A wall-mounted changeover panel needs the back and both sides of its body. Measure x from the vertical centre line, y up from the underside, z out from the wall.

- The door covers 400 x 600 mm; its folded edges reach back to z = 181.5. Its foam bead, centred on a 354.5 x 560.5 mm rectangle, needs a narrow edge at z = 195.5.
- Roof and floor fit between the sides. Their 359 mm wide front rims fill the first 19 mm at each end.
- The inner plate hangs on M6 studs at x = ±151, y = 33 and 567. It leaves M8 wall bolts free at (±170, 565) and (0, 90).
- Hinges screw on at x = ±178, z = 185.5, y = 90 ± 9 and 510 ± 9, with M4 screws. The door may hang on either side; snap-in plugs close the four 4.5 mm holes left unused.
- The panel weighs up to 30 kg.
- IP54, indoors; 1,000 a year, without dedicated tooling.

Back, sides and their two sealing edges can all come from one sheet, so I laser cut 1.5 mm DC01 and fold it six times. That needs no cabinet-sized tool. All bends have the same 1.5 mm inside radius. Powder coat follows welding.

Each side turns inward 22 mm at z = 178, then outward again as a lip up to z = 195.5. The lip presses into the door's bead, and the channel outside it catches splashes that pass the door's edge. The lip stops 19 mm from each end, where the roof and floor rims take over.

The 9 mm wall holes lie in line with the door opening, so a socket extension reaches them from the front. If the two upper bolts carry everything, each takes 30 x 9.81 / 2 = 147 N. On the hole's edge that is 147 / (8 x 1.5) = 12 MPa.

Both lips have the 4.5 mm hinge holes, so the same shell takes a left or right door. The four on the other side must be plugged: they lead from the channel into the cabinet, and left open they would spoil IP54.

The part in build123d (millimetres):

```python
"""Shell. Back and both sides, with the gutter and sealing lip."""

from build123d import *

WIDTH, HEIGHT, DEPTH = 400, 600, 200
SHEET = 1.5  # also the inside radius of its bends
BODY_DEPTH, RIM, END_RIM, LIP_Z = 178, 22, 19, 195.5  # the rim at the sides, and at roof and floor
LIP_X = WIDTH / 2 - RIM
WALL_HOLES = [(-170, 565), (170, 565), (0, 90)]  # for the site's M8 bolts with sealing washers, each in line with the door opening
HINGE_YS = (510, 90)
LEAF_SCREW_Z, LEAF_SCREWS = 185.5, (-9, 9)
PLATE_STUDS = [(x, y) for x in (-151, 151) for y in (33, 567)]


def drafted(sketch, plane, amount, angle, mode=Mode.ADD):
    """Extrudes a sketch from its plane, with draft on the sides."""
    bodies = extrude(sketch, amount, dir=plane.z_dir, mode=Mode.PRIVATE).solids()
    if angle:
        bodies = [body.draft(body.faces() - body.faces().filter_by(plane), plane, angle if amount > 0 else -angle) for body in bodies]
    add(bodies, mode=mode)


def pad(size, start, end, at=((0, 0),), draft=0, plane=Plane.XY, mode=Mode.ADD):
    """Extrudes a circle (d) or a rectangle (w, h[, r]) at each place; draft narrows it toward its end."""
    with BuildSketch(plane.offset(start)) as outline:
        with Locations(*at):
            if not isinstance(size, tuple):
                Circle(size / 2)
            elif len(size) == 2:
                Rectangle(*size)
            else:
                RectangleRounded(*size)
    drafted(outline.sketch, plane.offset(start), end - start, draft, mode)


def pocket(*sizes, **more):
    pad(*sizes, **more, mode=Mode.SUBTRACT)


def folded(plane, *corners, t=SHEET):
    """Section of a sheet that is bent at the corners of its middle line, with an inside radius of t."""
    with BuildSketch(plane) as section:
        with BuildLine():
            FilletPolyline(*corners, radius=1.5 * t)
        trace(line_width=t)
    return section.sketch


def rim_corners(wall, rim):
    """Middle line of the body's front: wall, front face, raised sealing lip."""
    side, lip, front = wall - SHEET / 2, wall - rim - SHEET / 2, BODY_DEPTH - SHEET / 2
    return [(side, front), (lip, front), (lip, LIP_Z)]


def both_sides(corners):
    return [(-x, z) for x, z in reversed(corners)] + corners


with BuildPart() as shell:
    extrude(folded(Plane.XZ, *both_sides([((WIDTH - SHEET) / 2, SHEET / 2)] + rim_corners(WIDTH / 2, RIM))), -HEIGHT)
    pocket((2 * (LIP_X + SHEET), 2 * END_RIM), BODY_DEPTH - SHEET, DEPTH, [(0, 0), (0, HEIGHT)])
    pocket(9, 0, SHEET, WALL_HOLES)
    pocket(6, 0, SHEET, PLATE_STUDS)
    pocket(4.5, -LIP_X, LIP_X, [(y + dy, LEAF_SCREW_Z) for y in HINGE_YS for dy in LEAF_SCREWS], plane=Plane.YZ)  # for hinges on either side

result = shell.part
```
